We need the upper of two hinged covers that an installer squeezes shut to drive a wire cap home in a shielded jack. It also closes the shield. Origin: centre of the jack's plug face, cable toward −y, z up; mm.

- Hinge: eyes 2.0 at y −14.5, z 6.9, in ears from |x| 5.95 to 6.95; open at the top, 2.0 wide, until their lips are staked over the cover's stubs. The frame's cheeks end at y −15.7 and stop the cover; above z 3.3 they slope forward at 46°.
- Cap: 13.8 square, back at y −22.0 when home; 80 N from this cover, 60 N from the fingers.
- Lower cover: meets at z 0; its arms stand behind y −28.3.
- Catch leaf: 0.2 thick at y −26.96, top z 7.8 with a notch 0.8 × 0.8; noses at x ±6.1, z 2.6 to 4.0, point rearward.
- Sliding cable jaw: plate 14.0 × 1.0, y −25.8 to −24.8, lower edge z 3.6, travel +0.8/−3.0; coil spring 2.4 outside at y −23.45. Jaw and cable leave rearward, 9.3 wide, up to z 4.9.

Quantity: 500,000 a year.

The cover carries finger load, hinge load and shield current, so it is a nickel-plated zinc die casting: an open trough parted at the seam, with a rear slide for the back and its windows. The roof is 1.0 thick, 0.8 under the label, and the sides 0.95.

Two press ribs end at y −22.02 and bear on the cap's back. They run back to y −24.7. With corner posts starting at y −25.9, they form a 1.2 guide for the jaw's 1.0 plate. After assembly the ribs' ends are staked up to z 0.6, exactly where the plate's edge arrives after 3.0 of travel.

A lug fits the leaf's notch and is staked over it. Windows through the back let the noses out, and they are open to the cable entry so that a small screwdriver can reach them.

Hinge stubs of 1.9 turn in the 2.0 eyes. A ridge 0.55 high crosses the roof, behind which a recess of 13.0 × 7.4 takes a label.

CAD program (FreeCAD, mm):

```python
"""Upper shell."""

import FreeCAD as App
import Part
from FreeCAD import Vector
from math import radians, tan

WALL, PLAY = 1.0, 0.1
DRAFT = 0.6
SHELL_DRAFT = 1.0
EDGE_R = 0.3
CHEEK_Y = -15.7
CHEEK_Z = 3.3
ROOM_X = 5.95
HINGE_Y = -14.5
HINGE_Z = 6.9
STUB_D = 1.9
SHELL_X = 8.15
SHELL_Z = 9.3
SEAM = 0.02
SIDE_T = 0.95
NOSE_Y, ROOF_Y, BACK_Y, SCARF = -13.4, -15.5, -28.2, 1.4
ROOF_Z = SHELL_Z - WALL
RIDGE_W, RIDGE_H, RIDGE_Y = 15.2, 0.55, -17.4
LABEL_W, LABEL_L, LABEL_Y, LABEL_DEPTH = 13.0, 7.4, -22.4, 0.2
ARM_Y = -29.5
HEM_Z = 0.8
RIB_X = 5.2
RIB_FOOT_X = 3.8
POST_X = 6.4
STAKE_H = 0.6
LEAF_T = 0.2
LEAF_Y = -26.96
LEAF_TOP = 7.8
LEAF_NOTCH = 0.8
CATCH_X = 6.1
CATCH_LOW = 2.6
CATCH_TOP = 4.0
NECK_Y = -33.9
ENTRY_R = 4.75
ENTRY_Z = 0.25
SADDLE_Z = -0.85
SLIDER_X, SLIDER_Y, SLIDER_T = 7.0, -25.8, 1.0
SPRING_Y = -23.45
PEG_D = 1.7
CAP_BACK = -22.0
PRESS_RIB_Y = CAP_BACK - SEAM   # these ribs cam the cap home as the shells shut


def prism(points, along):
    """A closed polygon, extruded along a vector."""
    return Part.Face(Part.makePolygon(points + points[:1])).extrude(along)


def across(outline, y, length):
    """An x, z outline at y, extruded towards the cable."""
    return prism([Vector(u, y, v) for u, v in outline], Vector(0, -length, 0))


def mirrored(half):
    """An outline that is symmetric about u = 0."""
    return half + [(-u, v) for u, v in reversed(half)]


def lean(height):
    """How far a shell's drafted wall leans over that height."""
    return abs(height) * tan(radians(SHELL_DRAFT))


def pad(x0, x1, y0, y1, z, amount, taper=0):
    """A rectangular block that starts at z, with drafted sides if there is a taper."""
    u, v, height = abs(x1 - x0) / 2, abs(y1 - y0) / 2, abs(amount)
    inset = height * tan(radians(taper))
    # A wedge narrows along its y axis, which is then turned up or down
    block = Part.makeWedge(-u, 0, -v, inset - v, inset - u, u, height, v, v - inset, u - inset)
    return (
        block.rotated(Vector(0, 0, 0), Vector(1, 0, 0), 90 if amount > 0 else -90)
        .translated(Vector((x0 + x1) / 2, (y0 + y1) / 2, z))
    )


def side_profile(outline, x):
    """A y, z outline, extruded to x on each side."""
    return prism([Vector(-x, u, v) for u, v in outline], Vector(2 * x, 0, 0))


def rounded(solid, radius, *middles):
    """The solid with a fillet on the edges that have these midpoints."""
    edges = [
        e for e in solid.Edges
        if any(e.CenterOfMass.isEqual(Vector(*m), 1e-5) for m in middles)
    ]
    return solid.makeFillet(radius, edges)


def shell_section(x=SHELL_X):
    """The drafted section of the shell, x to each side at the seam."""
    return mirrored([(x, 0), (x - lean(SHELL_Z), SHELL_Z)])


def shell_room():
    """The shell's hollow, as far as its roof reaches."""
    back = BACK_Y + WALL
    top_back = back + lean(ROOF_Z)
    profile = side_profile([(NOSE_Y, 0), (back, 0), (top_back, ROOF_Z), (NOSE_Y, ROOF_Z)], SHELL_X)
    profile = rounded(profile, 0.4, (0, top_back, ROOF_Z))
    return across(shell_section(SHELL_X - SIDE_T), NOSE_Y, NOSE_Y - BACK_Y).common(profile)


def cable_entry():
    r = ENTRY_R
    top_left, top_right = Vector(-r, NECK_Y, ENTRY_Z), Vector(r, NECK_Y, ENTRY_Z)
    low_left, low_right = Vector(-r, NECK_Y, SADDLE_Z), Vector(r, NECK_Y, SADDLE_Z)
    slot = Part.Wire([
        Part.Arc(top_left, Vector(0, NECK_Y, ENTRY_Z + r), top_right).toShape(),
        Part.LineSegment(top_right, low_right).toShape(),
        Part.Arc(low_right, Vector(0, NECK_Y, SADDLE_Z - r), low_left).toShape(),
        Part.LineSegment(low_left, top_left).toShape(),
    ])
    return Part.Face(slot).extrude(Vector(0, BACK_Y + 1.3 * WALL - NECK_Y, 0))


def trough(cheek_gap, rib_back):
    """Walls, press ribs and hinge stubs."""
    edge = CHEEK_Y - cheek_gap
    front = [(edge, SEAM), (edge, CHEEK_Z + 0.05), (NOSE_Y, 6.05), (NOSE_Y, 8.05), (ROOF_Y, SHELL_Z)]
    back = [(BACK_Y, SHELL_Z), (BACK_Y, SCARF), (BACK_Y + SCARF, SEAM)]
    inner, in_wall = SHELL_X - SIDE_T - lean(HINGE_Z), SHELL_X - SIDE_T / 2

    profile = rounded(side_profile(front + back, SHELL_X), 1.0, (0, BACK_Y, SHELL_Z))
    top_x, mid_y = SHELL_X - lean(SHELL_Z), (NOSE_Y + ARM_Y) / 2
    walls = across(shell_section(), NOSE_Y, NOSE_Y - ARM_Y)
    walls = (
        rounded(walls, EDGE_R, (top_x, mid_y, SHELL_Z), (-top_x, mid_y, SHELL_Z))
        .common(profile)
        .cut(shell_room())
        .cut(pad(-inner, inner, ROOF_Y, NOSE_Y, HINGE_Z, SHELL_Z))
    )

    rib_gap = across(mirrored([(RIB_X, 0), (RIB_FOOT_X, ROOF_Z)]), CAP_BACK, CAP_BACK - BACK_Y)
    ribs = pad(-in_wall, in_wall, rib_back, PRESS_RIB_Y, ROOF_Z, SEAM - ROOF_Z, SHELL_DRAFT).cut(rib_gap)
    walls = walls.fuse(ribs)

    for side in (1, -1):
        stub = Part.makeCylinder(
            STUB_D / 2, in_wall - ROOM_X, Vector(side * ROOM_X, HINGE_Y, HINGE_Z), Vector(side, 0, 0)
        )
        walls = walls.fuse(stub)
    return walls


def catch_windows():
    """The noses' way through the upper shell's back, open to the cable entry for the screwdriver."""
    low, top = CATCH_LOW - 0.04, CATCH_TOP + PLAY
    return pad(-CATCH_X - 0.65, CATCH_X + 0.65, BACK_Y, BACK_Y + WALL + 0.15, low, top - low)


staked = True

guide_y, rim_x = SLIDER_Y + SLIDER_T + PLAY, SHELL_X - SIDE_T
shell = (
    trough(SEAM, guide_y)
    .cut(cable_entry())
    .cut(pad(-rim_x, rim_x, BACK_Y, BACK_Y + SCARF, 0, HEM_Z, SHELL_DRAFT))
)

# Ridge with sloping ends, and the label's recess
ridge_ends = across(
    mirrored([(RIDGE_W / 2, SHELL_Z), (RIDGE_W / 2 - WALL, SHELL_Z + WALL)]), ROOF_Y, ROOF_Y - RIDGE_Y
)
ridge = side_profile(
    [(RIDGE_Y, SHELL_Z), (RIDGE_Y + 1.1, SHELL_Z + RIDGE_H), (ROOF_Y, SHELL_Z + RIDGE_H), (ROOF_Y, SHELL_Z)],
    RIDGE_W / 2,
)
ridge = rounded(ridge, 0.6, (0, RIDGE_Y + 1.1, SHELL_Z + RIDGE_H))
ridge = rounded(ridge, EDGE_R, (0, ROOF_Y, SHELL_Z + RIDGE_H))
ridge = ridge.common(ridge_ends)
label = Part.makeBox(
    LABEL_W, LABEL_L, LABEL_DEPTH,
    Vector(-LABEL_W / 2, LABEL_Y - LABEL_L / 2, SHELL_Z - LABEL_DEPTH),
)
label = rounded(
    label, 0.5,
    *[(i * LABEL_W / 2, LABEL_Y + j * LABEL_L / 2, SHELL_Z - LABEL_DEPTH / 2) for i in (1, -1) for j in (1, -1)]
)
shell = shell.fuse(ridge).cut(label)

# Spring peg, corner posts behind the cable jaw's slider plate and a lug for the leaf's notch
peg = Part.makeCylinder(PEG_D / 2, WALL, Vector(0, SPRING_Y, ROOF_Z - WALL))
shell = shell.fuse(peg)
for s in (1, -1):
    shell = shell.fuse(
        pad(s * POST_X, s * (rim_x + 0.4), BACK_Y + 0.7, SLIDER_Y - PLAY, ROOF_Z, HEM_Z - ROOF_Z, DRAFT)
    )
lug, head = LEAF_NOTCH / 2 - SEAM, (LEAF_Y + LEAF_T / 2, LEAF_Y + 0.6)
shell = shell.fuse(pad(-lug, lug, BACK_Y + 0.7, head[1], ROOF_Z, LEAF_TOP - LEAF_NOTCH + SEAM - ROOF_Z))
shell = shell.cut(catch_windows())

# The lug is staked over the leaf, and the ribs' ends under the slider
if staked:
    shell = shell.fuse(pad(-LEAF_NOTCH, LEAF_NOTCH, *head, LEAF_TOP, SEAM - LEAF_NOTCH))
    for s in (1, -1):
        shell = shell.fuse(
            pad(s * (RIB_X + 0.4), s * SLIDER_X, guide_y - 0.5, guide_y + 0.3, SEAM, STAKE_H - SEAM)
        )

result = shell.removeSplitter()
Part.show(result)
```
